- Centres the front end of a label roll and carries the clear disc that keeps the roll's edge in line. Disc and ring come off together at each roll change.
- Slides by hand along a 16 mm stainless shaft.
- Behind the disc: a cardboard core, 76.2 mm inside.
- The disc is 4 mm thick, with a 24.5 mm bore and three holes on a 20 mm radius for M4 × 12 screws, put in from the front.
- In front of the disc: a hand nut, M24 × 1.5. As it tightens, it presses a rubber ring, 16 × 22 × 5 mm, against this piece, and so grips the shaft.
- Datum: the disc's rear face. The rubber ring's rear face is 16 mm in front of it.
- Load: at most half of an 8 kg roll.
- 60 a year.

This piece is pushed along a shaft by hand many times a week, so I make it of acetal, which slides on stainless steel without grease or scoring. It is turned in one chucking, so the core's seat, the bore and the thread run true to each other.

The seat is 75.6 mm in diameter, 0.6 mm under the core, with a 2 mm lead-in that finds the cardboard's edge. At 12 mm long it gives the disc's screws 8 mm of thread. The bore is 16.2 mm, free on the shaft.

A spigot passes through the disc and ends at 16 mm, where its flat end presses on the rubber ring. It carries the M24 × 1.5 thread. Its first 3 mm are relieved to 21.75 mm, so the thread can run out cleanly inside the disc's thickness and the disc seats flat.

The part in OpenSCAD (millimetres):

```openscad
// Core ring.

$fn = 96;

PITCH = 1.5;
CLEAR_T = 4;
HUB_D = 75.6;
RING_T = 12;
LEAD_IN = 2;
DISC_HOLES = [for (a = [60, 180, 300]) 20 * [cos(a), sin(a)]];
GLAND_D = 24;
GLAND_L = 12;

end = CLEAR_T + GLAND_L;
core = GLAND_D - 1.5 * PITCH;
relief = 2 * PITCH;
eps = 0.01;

// A round piece from its corners, as diameter and z.
module turned(profile) {
    rotate_extrude()
        polygon([for (p = profile) [p[0] / 2, p[1]]]);
}

module ring() {
    difference() {
        turned([
            [16.2, -RING_T],
            [HUB_D - 2 * LEAD_IN, -RING_T],
            [HUB_D, LEAD_IN - RING_T],
            [HUB_D, 0],
            [core, 0],
            [core, relief],
            [GLAND_D, relief],
            [GLAND_D, end - 1],
            [GLAND_D - 2, end],
            [16.2, end]
        ]);

        for (p = DISC_HOLES)
            translate([p[0], p[1], -RING_T - eps])
                cylinder(d = 4, h = RING_T + 2 * eps);
    }
}

ring();
```
